Three joints of a small robot arm turn on the same plain pin, so we need 150 a year. Measure from the underside of the pin's head.

The moving part has a drilled eye of 4.8 mm. In two joints it lies between 0.3 and 4.6 mm, in the third between about 0.6 and 4.8 mm. Beyond it the fixed part, of printed plastic, has a drilled socket of 4.7 mm. Its straight wall ends at 8.87 mm, and the floor is a 118° drill point. A 1.35 mm pilot hole runs on from there for 5.5 mm.

In the third joint the head must sit in a drilled cup 7.4 mm wide. Its mouth is 3.1 mm above the datum, and its straight wall ends 0.2 mm above it in a 118° point. The pin must not clamp the eye. The worst load is 30 N sideways, 5 mm above the socket's mouth, from the gear teeth together with whatever blocks the finger. Motion is slow, up to 180°, dry and indoors.

The pin must seat on the socket's floor and leave the eye free. The 4.6 mm journal is therefore 8.9 mm long and ends in a cone that matches the drill point. Drawn down, the cone centres itself, and the head stops short of the eye.

I print it solid in PLA, upright on its head, because a journal printed lying down would not come out round. The layers then lie across the pin, its weak direction. At the socket's mouth the load gives 30 × 5 = 150 N mm on a section of 9.2 mm³, or 16 MPa. A steel screw of 1.7 × 14 mm through a 2 mm bore holds the layers together and fixes the pin in the pilot hole.

The head is 6.4 mm wide and 2.2 mm high, which fits the cup. A recess of 3.7 × 1.4 mm takes the screw's head, so it ends level with the pin's.

The part in build123d (millimetres):

```python
"""Pivot pin."""

from build123d import *

LEAD_IN = 0.3
PIN_D, PIN_L, PIN_HEAD_D, PIN_HEAD_H = 4.6, 8.9, 6.4, 2.2  # the length is that of the full diameter
PIN_BORE, PIN_CUP_D, PIN_CUP = 2, 3.7, 1.4  # a screw runs through it
POINT = 0.3  # length of a 118 degree drill point, in diameters; the pin ends in this cone, and its screw draws it to the middle of the socket
UP = (Align.CENTER, Align.CENTER, Align.MIN)
DOWN = (Align.CENTER, Align.CENTER, Align.MAX)

with BuildPart() as pin:
    Cylinder(PIN_HEAD_D / 2, PIN_HEAD_H, align=UP)
    Cylinder(PIN_D / 2, PIN_L, align=DOWN)
    with Locations((0, 0, -PIN_L)):
        Cone(0, PIN_D / 2, POINT * PIN_D, align=DOWN)
    chamfer(pin.edges().group_by(Axis.Z)[-1], LEAD_IN)
    with Locations((0, 0, PIN_HEAD_H)):
        CounterBoreHole(PIN_BORE / 2, PIN_CUP_D / 2, PIN_CUP)

result = pin.part
```
